This piece is the floor and both long walls of a hand-cranked meat mixer's trough. Paddles sweep a radius of 155.7 mm about a horizontal axis, the datum, and should pass the wall with a gap of 4 to 5 mm. It closes against two flat end plates, 322.4 mm wide, whose inner faces stand 360 mm apart. Their top edges turn outward by 16 mm, level with the rim at 215.5 mm above the axis. A lid measuring 395.6 × 363.6 mm inside its edges drops over the finished rim. Two fins of 3 mm sheet, 64 mm high, are welded inside one long wall, 92 mm to either side of its middle; they reach 45 mm inward, and their middles lie 73 mm above the axis. The trough carries 350 N of salty mince, is scrubbed with hot water and detergent, and is lifted by hand, so mass counts. 1,500 are needed a year.

The paddles' radius plus the gap gives a half-round floor of 160 mm inside radius, with straight walls rising from it to the rim. Salt and detergent call for 304 stainless.

The sheet is 1.2 mm. 350 N of mince stands about 330 mm deep and presses with 3.4 kPa, which is only 0.5 MPa of hoop stress in the round floor. The flat walls bend instead: level with the axis the mince presses with 1.7 kPa, and a strip of wall taken alone, as a beam of 360 mm between the end plates, would reach about 120 MPa. Floor and flange help to hold it, so the true stress is lower. Ten times the mince's full pressure on one fin, about 100 N at 22.5 mm from the wall, bends the sheet beside its 64 mm weld to about 73 MPa. The yield of 304 is about 210 MPa, so handling matters more than strength, and thin sheet keeps the mass near 3.3 kg.

The blank is laser cut, its two rim flanges are folded, and the U is rolled. Each bend has an inside radius of one thickness.

The flanges stiffen the long edges and carry the lid. They measure 360 mm across and 392 mm long, so they run 16 mm past each end, beside the end plates' own flanges, and complete the rim's corners. That leaves the lid 1.8 mm of play on every side.

The model, in CadQuery:

```python
"""Tub wrap."""

import cadquery as cq

TUB_L, TUB_R = 360, 160  # inside
RIM_H = 215.5  # top of the rim above the axis
RIM_L, RIM_W, RIM_CORNER = 392, 360, 6  # over the rim flanges
WRAP = 1.2
TUB_W = 2 * (TUB_R + WRAP)

outer = TUB_W / 2
bend_y, bend_z = outer + WRAP, RIM_H - 2 * WRAP  # centre of the bends under the rim

wrap = (
    cq.Workplane("YZ")
    .moveTo(-RIM_W / 2, RIM_H)
    .lineTo(-bend_y, RIM_H)
    .tangentArcPoint((-TUB_R, bend_z), relative=False)
    .lineTo(-TUB_R, 0)
    .threePointArc((0, -TUB_R), (TUB_R, 0))
    .lineTo(TUB_R, bend_z)
    .tangentArcPoint((bend_y, RIM_H), relative=False)
    .lineTo(RIM_W / 2, RIM_H)
    .lineTo(RIM_W / 2, RIM_H - WRAP)
    .lineTo(bend_y, RIM_H - WRAP)
    .tangentArcPoint((outer, bend_z), relative=False)
    .lineTo(outer, 0)
    .threePointArc((0, -outer), (-outer, 0))
    .lineTo(-outer, bend_z)
    .tangentArcPoint((-bend_y, RIM_H - WRAP), relative=False)
    .lineTo(-RIM_W / 2, RIM_H - WRAP)
    .close()
    .extrude(TUB_L / 2, both=True)
)

# the flanges run on beside those of the end plates
rim = cq.Workplane("XY", origin=(0, 0, RIM_H))
flanges = (
    rim.rect(RIM_L, RIM_W)
    .extrude(-WRAP)
    .edges("|Z")
    .fillet(RIM_CORNER)
    .cut(rim.rect(RIM_L + 2, TUB_W + 2 * WRAP).extrude(WRAP, both=True))
)

result = wrap.union(flanges)
```
